Design the flange round the open end of a flat vacuum case. A bonnet bolts to it, and the valve's carriage goes in and out through it for service.

The case end is 145 × 37 mm outside, with a channel of 136 × 29 mm; take its centre as datum, x across the width. The carriage is 135.3 × 28.75 mm over its wheels. The side wheels touch the channel only from 2.5 to 8.5 mm off mid-height.

The bonnet is 181 × 76 mm. Its O-ring groove is 4 mm wide on a centre line of 150 × 47 mm. Its M6 screws reach 6 mm past the joint, at x = 0, ±34 and ±68 with y = ±32, and at x = ±84 with y = 0. Two 6 mm dowels at (−84, 15) and (84, −20) must be held here.

High vacuum inside, air outside, bakes at 150 °C. 300 a year.

The flange has to give the bonnet a flat face and let the carriage pass with a few tenths to spare. I mill it from 304 plate, 181 × 76 × 10 mm, to match the bonnet.

The slot repeats the channel, 136 × 29 mm, so the wheels cross no step. Its corners have 3 mm radius for the cutter, which start 11.5 mm off mid-height, where the side wheels never reach. A 1 mm chamfer on the outer edge leads the wheels in. Between chamfer and O-ring groove at least 4 mm of flat land remains.

All twelve M6 threads lie outside the groove and clear of the case, so they can go right through without opening a leak. The screws engage 6 mm, one diameter. The dowel holes are reamed to 5.97 mm to grip.

Welding to the case pulls the plate, so the face is ground, and the holes are drilled, tapped and reamed, only afterwards.

CAD program (build123d, mm):

```python
"""Body flange."""

from build123d import *

CASE_W = 145
CASE_T = 37
WALL_T = 4
RIM_T = 3
LEDGE = 1.5
INNER_W = CASE_W - 2 * (LEDGE + RIM_T)
INNER_T = CASE_T - 2 * WALL_T
PLATE_W, PLATE_H, PLATE_T, PLATE_R = 181, 76, 10, 6
MOUTH_R, MOUTH_EDGE = 3, 1  # a lead-in for the wheels
SCREW_PITCH, SCREW_ROW, SCREW_END = 34, 32, 84
BONNET_SCREWS = [(n * SCREW_PITCH, s * SCREW_ROW) for n in (-2, -1, 0, 2) for s in (1, -1)] + [(-SCREW_END, 0), (SCREW_END, 0)]
DOWELS = [(-SCREW_END, 15), (SCREW_END, -20)]  # unevenly placed, so that the works go in one way only
STEM_Y = SCREW_PITCH
PIN, REAM = 6, 0.03  # pin holes are reamed this much over to run, under to grip
TIGHT = PIN - REAM
SIDES = (1, -1)
FOOT_CIRCLE = 2 * SCREW_ROW
THROUGH_SCREWS = [(STEM_Y, s * FOOT_CIRCLE / 2) for s in SIDES]  # hold the housing and the bonnet
BONNET_HOLES = BONNET_SCREWS + THROUGH_SCREWS

with BuildPart() as flange:
    with BuildSketch():
        RectangleRounded(PLATE_W, PLATE_H, PLATE_R)
        RectangleRounded(INNER_W, INNER_T, MOUTH_R, mode=Mode.SUBTRACT)
    extrude(amount=PLATE_T)
    chamfer(flange.faces().sort_by(Axis.Z)[-1].inner_wires().edges(), MOUTH_EDGE)
    with Locations(*BONNET_HOLES):
        Hole(3)  # M6
    with Locations(*DOWELS):
        Hole(TIGHT / 2)

result = flange.part
```
